Every 20 mm along a glove's finger, a clip must hold an air bellows down to a flexible strip and stop it from buckling sideways; 520,000 are needed a year. The bellows' neck there is soft, 13.4 mm in diameter and 8 mm long, with its axis 13 mm above the cloth and folds of 19.5 mm on both sides. The strip offers a soft socket with its floor at 1.3 mm. Its opening is 16.1 mm wide and 8.1 mm long, and its roof's underside is 1.7 mm above the floor, rising by 0.3 mm outward. There is 0.8 mm of room under the roof on each side, and a plate 11.6 mm wide and 0.7 mm high lies in the middle. The part is pressed on from above after the bellows is in place, and must stand a lift of 10 N. The whole finger unit may rise 26 mm above the cloth.

Fitting from above decides the shape: a saddle, open below, that passes over the neck and snaps into the socket in one push. I mould it in ABS as a 1.2 mm shell with one web, also 1.2 mm, across its middle.

The web has a round seat of 13.4 mm with a throat of 12.2 mm under it. The soft neck squeezes through by 9% and is then held from above and on both sides; flared edges guide it in.

The two legs stand on the socket's floor. Each has a hook 0.8 mm proud, so it swings in by about 0.75 mm to pass the roof; its inner face clears the plate by 1 mm. The hook's top is raked by 0.3 mm, about 20°, to match the roof, so lifting the saddle draws the hooks further in.

The top is faceted and reaches 21.5 mm. The mould parts through the web, and the shell is drafted 0.6° away from it on both sides.

CAD program (build123d, mm):

```python
"""Collar. A saddle whose web clips over a neck of the bellows; its legs stand on the socket's floor, and their raked hooks catch behind the lip of its roof."""

from build123d import *

PITCH = 20
FOLD = 3
FOLDS = 4
NECK_D = 13.4
AXIS_HEIGHT = 13  # over the fabric
COLLAR_LENGTH = PITCH - FOLDS * FOLD
COLLAR_WIDTH = 16
COLLAR_HEIGHT = 21.5
COLLAR_CROWN = 9
COLLAR_SHOULDER = 5
COLLAR_WALL = 1.2
COLLAR_WEB = 1.2
COLLAR_THROAT = 12.2
HOOK = 0.8
HOOK_HEIGHT = 1.6
HOOK_RAKE = 0.3  # a collar's hook rises so much toward its tip, and the socket's roof with it
STRIP_THICK = 1.3


def crown_outline():
    """Half of the collar's faceted top, as (y, z) from the side up to the middle."""
    return [(COLLAR_WIDTH / 2, COLLAR_HEIGHT - COLLAR_SHOULDER), (COLLAR_CROWN / 2, COLLAR_HEIGHT), (0, COLLAR_HEIGHT)]


def saddle_outline(inset, foot):
    """The collar's crown and sides, drawn in by inset; foot gives the corners below its shoulder."""
    with BuildSketch() as outline:
        with BuildLine():
            Polyline((0, foot[0][1]), *foot, *crown_outline(), close=True)
        make_face()
        mirror(about=Plane.YZ)
        fillet(outline.vertices().filter_by(lambda v: v.Y > AXIS_HEIGHT and abs(v.X) > 1), COLLAR_WALL + 0.4)
        if inset:
            offset(amount=-inset)
    return outline.sketch


side, throat, hook, web = COLLAR_WIDTH / 2, COLLAR_THROAT / 2, STRIP_THICK + HOOK_HEIGHT, AXIS_HEIGHT - NECK_D / 2
with BuildPart() as collar:
    with BuildSketch(Plane.YZ):
        add(saddle_outline(0, [(side - 0.2, STRIP_THICK), (side + HOOK, hook - 0.4), (side + HOOK, hook), (side, hook - HOOK_RAKE)]))
        add(saddle_outline(COLLAR_WALL, [(side, -COLLAR_WALL)]), mode=Mode.SUBTRACT)
    extrude(amount=COLLAR_LENGTH / 2, both=True, taper=0.6)
    with BuildSketch(Plane.YZ):
        add(saddle_outline(COLLAR_WALL / 2, [(side, web)]))
        with Locations((0, AXIS_HEIGHT)):
            Circle(NECK_D / 2, mode=Mode.SUBTRACT)
            Polygon((-throat, 0), (-throat, -3.2), (-side, -7), (side, -7), (throat, -3.2), (throat, 0), align=None, mode=Mode.SUBTRACT)
    extrude(amount=COLLAR_WEB / 2, both=True)

result = collar.part
```
